Three spring contacts, already crimped to their cores, sit in a connector's plastic nose. Your part shuts the back so that a later shot of molten plastic can't reach the springs, and takes up to 30 N of rearward push from each contact. That plastic sets behind your part and holds it in.

Datum: the nose's back face, 24 x 17 mm, forwards positive. Poles at (x, z): (±6.5, -4) and (0, 4). Each pocket opening is 6.6 x 6 mm, centred 0.7 mm from the pole on its open side. On the other side it runs into a half-round seat, 5 mm high and reaching 4.7 mm from the pole, which takes the contact's web with 0.1 mm play. The contact is a U of 0.8 mm strip, 4.8 mm high outside, with its web 4.6 mm from the pole on the other side: inward for line and neutral, towards -x for earth. Its flanges end 1.5 mm inside the pocket; only a neck continues out, from the web to 0.3 mm short of the pole.

Crimps and cores behind the neck are too big to thread through a close hole. The crimps start 3.5 mm behind the face.

Two holes in the face are free for fixing: 2.8 x 6 mm at (-9.6, 3.5) and 4.5 x 6 mm at (8.4, 3.5). 200,000 a year.

Since wired contacts can't be threaded, the cap is a comb. Each neck enters a notch from the plate's edge, then shifts 3.6 mm sideways on to a tongue that fills the inside of its U.

The plate is 22 x 15 mm and 1.5 mm thick, which leaves 2 mm before the crimps. Plugs reach 1.5 mm into the pockets, stand behind the flanges and take the push. Tongues and plugs clear their neighbours by 0.05 mm, too little for the melt to run far. The shift leaves each slot open behind the web, though. There only the nose's seat keeps the melt out, and its 0.1 mm play is twice as wide: cut open the first moulded ends and look for melt in the pockets. If it gets to the springs, the seat's play must come down to 0.05 mm at the face, and its draft from 0.5° to 0.1°. Over the 8.1 mm that the web goes in, 0.5° takes up 0.07 mm and would pinch it; 0.1° takes up 0.014 mm and leaves it free.

Two pegs, 3 mm long, enter the nose's holes with the same 0.05 mm clearance. Only small crush ribs at their roots grip: one above and one below each peg, 1 mm long and 0.1 mm tight across the pair. They spare the thin walls round the holes and need a press only in the last millimetre.

Flame-retardant PBT with 30% glass keeps the plate stiff under hot melt. Every feature lies along one pull, so a plain two-plate injection mould makes it.

CAD program (OpenSCAD, mm):

```openscad
// Rear cap. A tongue fills each contact's U, the plate closes above and below its neck, and the nose's seat closes round its web, to keep melt from the springs.
//
// The nose's back face is at y = 5.5, and forwards is -y.

$fn = 96;
eps = 0.01;

DRAFT = 0.5;
PITCH = 13; // IEC 60320 C19 and C20
EARTH_OFF = 8;
POLES = [[PITCH / 2, -EARTH_OFF / 2], [-PITCH / 2, -EARTH_OFF / 2], [0, EARTH_OFF / 2]]; // line, neutral, earth
SPIGOT_L = 5.5;
POCKET = [6.6, 6, 0.5];
POCKET_X = 0.7;
CAP = [22, 15, 1.5];
CAP_T = 1.5;
PLUG_L = 1.5;
SEAL_GAP = 0.05;
SHIFT = 3.6; // a contact enters a notch and shifts sideways on to its tongue
PEGS = [[-9.6, 2.8], [8.4, 4.5]]; // (x, width) of their holes
PEG_Z = 3.5;
PEG_H = 6;
PEG_R = 1;
PEG_L = 3;
RIB_R = 0.25; // a peg is clear in its hole but for a crush rib above and below its root
RIB_L = 1;
RIB_TIGHT = 0.1;
STRIP_T = 0.8;
BEND_R = 1.6;
CHANNEL_H = 2 * (BEND_R + STRIP_T);
WEB_X = -4.6;
FLANGE_X = 3.7;
WING_X = -0.3;

gap = SEAL_GAP;

w = POCKET[0];
h = POCKET[1];
r = POCKET[2];
tip = WEB_X + STRIP_T + gap;
back = WEB_X - SHIFT;

function side(pole) = pole[0] < 0 ? -1 : 1;

// A frame square to the cable, facing the front: its y is up and its z is forwards.
module across(y) {
    translate([0, y, 0]) rotate([90, 0, 0]) children();
}

// Within that frame, a pole's own place; the neutral is turned half round.
module at_pole(pole) {
    translate(pole) rotate(side(pole) < 0 ? 180 : 0) children();
}

module rounded_rect(size, r) {
    offset(r = r) offset(delta = -r) square(size, center = true);
}

// An outline of that height, half round at x = start and square at x = reach.
module round_end(start, reach, height) {
    r = height / 2;
    translate([start + r, 0]) circle(r);
    translate([start + r, -r]) square([reach - start - r, height]);
}

// A round pin that narrows forwards from z = 0, with its root sunk into the plate.
module drafted_pin(r, l) {
    translate([0, 0, -eps])
        cylinder(h = l + eps, r1 = r + eps * tan(DRAFT), r2 = r - l * tan(DRAFT));
}

module plate() {
    slot_w = WING_X + gap - back;
    slot_h = CHANNEL_H + 2 * gap;
    translate([0, 0, -CAP_T]) linear_extrude(CAP_T) difference() {
        rounded_rect([CAP[0], CAP[1]], CAP[2]);
        for (pole = POLES) {
            // the slot for a neck
            at_pole(pole) translate([back, -slot_h / 2]) square([slot_w, slot_h]);
            // the notch that leads to it
            translate([pole[0] + side(pole) * (back + tip) / 2, 2 * pole[1]])
                square([tip - back, EARTH_OFF], center = true);
        }
    }
}

module tongue() {
    translate([0, 0, -CAP_T]) linear_extrude(CAP_T + PLUG_L)
        round_end(tip, FLANGE_X, 2 * (BEND_R - gap));
}

// these plugs back the flanges and prop the pockets' walls
module plug() {
    plug_w = POCKET_X + w / 2 - WING_X - 2 * gap;
    translate([WING_X + gap + plug_w / 2, 0, -eps]) linear_extrude(PLUG_L + eps)
        rounded_rect([plug_w, h - 2 * gap], r);
}

module peg(x, width) {
    dx = width / 2 - gap - PEG_R;
    dz = PEG_H / 2 - gap - PEG_R;
    hull() for (i = [-1, 1], j = [-1, 1])
        translate([x + i * dx, PEG_Z + j * dz, 0]) drafted_pin(PEG_R, PEG_L);
}

// crush ribs
module ribs() {
    rib_z = (PEG_H + RIB_TIGHT) / 2 - RIB_R;
    for (p = PEGS, dz = [-rib_z, rib_z])
        translate([p[0], PEG_Z + dz, 0]) drafted_pin(RIB_R, RIB_L);
}

across(SPIGOT_L) union() {
    plate();
    for (pole = POLES) at_pole(pole) {
        tongue();
        plug();
    }
    for (p = PEGS) peg(p[0], p[1]);
    ribs();
}
```
